Water leaves a pool robot's debris basket through mesh panels. This is the filter cloth for the narrow panel; a plastic frame is moulded onto it. Heights count from the panel's lower edge.

- Panel: 3 mm thick, 171 high, 119 wide at the foot and 137 at the top.
- Openings: two columns and two rows, each 47.6 × 65.5 mm, with 3 mm bars between. Together they span 13.5 to 147.5 in height and 49.1 to each side of the middle.
- A clip grows from the panel's face between 153 and 160, and needs solid plastic behind it.
- The cloth lies flush in the outer face, and the water flows outward, away from the bars.
- Flow: about 0.7 litres a second through this panel.
- It must stop sand and rinse clean.
- 60,000 a year.

The outward flow pushes the cloth off the bars, so the plastic has to hold it at every edge. That sets the outline: it must run well past the openings but stay inside the panel.

I cut a trapezoid 149 mm high, about 112 mm wide at the bottom and 129 mm at the top. It reaches 9.5 mm below the openings, 5.5 mm above them and at least 7 mm past them at the sides. It starts 4 mm above the panel's lower edge, so no cloth shows there. It stops at 153 mm, where the clip begins, and leaves the clip's root in solid plastic.

The fabric is 0.1 mm thick, a thirtieth of the panel, so plastic can flow behind it. Four openings give 125 cm², and the water crosses them at about 0.06 m/s. A flat shape with straight edges is die-cut in one stroke.

The weave decides whether the cloth stops sand. Sand begins at about 0.06 mm, so I call for pores no wider than that, in a smooth weave of polyester monofilament that rinses clean. Such a weave is two threads thick: in a 0.3 mm cloth, the threads would be 0.15 mm and the pores only 8% of the cloth. Threads of 0.05 mm leave 30% open, and they set the thickness of 0.1 mm. I ask the frame's designer for a recess 0.1 mm deep, so that the cloth lies flush.

The part in OpenSCAD (millimetres):

```openscad
// Short mesh.

$fn = 96;

WALL = 3; // the basket's walls and floor
BASKET_FOOT = [102, 65.5];
BASKET_TAPER = 3;
FILTER_THICK = 3;
FILTER_HIGH = 171;
MESH_THICK = 0.1; // plain weave of 0.05 polyester monofilament; its pores are 0.06 at most, to stop sand

function basket_half(z, depth = 0) =
    [for (size = BASKET_FOOT) size + z * tan(BASKET_TAPER) - depth];

FILTER_FOOT = 2 * WALL + 0.1;

// The tapered panel's corners, moved inward by depth.
function filter_outline(half, depth) =
    let (
        low = depth,
        high = FILTER_HIGH - depth,
        side = half - depth / cos(BASKET_TAPER),
        foot = side + low * tan(BASKET_TAPER),
        wide = side + high * tan(BASKET_TAPER)
    )
    [[-foot, low], [foot, low], [wide, high], [-wide, high]];

function mesh_outline(half) =
    [for (p = filter_outline(half, 4)) [p[0], min(p[1], FILTER_HIGH - 18)]];

half = basket_half(FILTER_FOOT, WALL + FILTER_THICK + 0.2)[1]; // short panel, at the foot

module mesh() {
    linear_extrude(MESH_THICK)
        polygon(mesh_outline(half));
}

mesh();
```
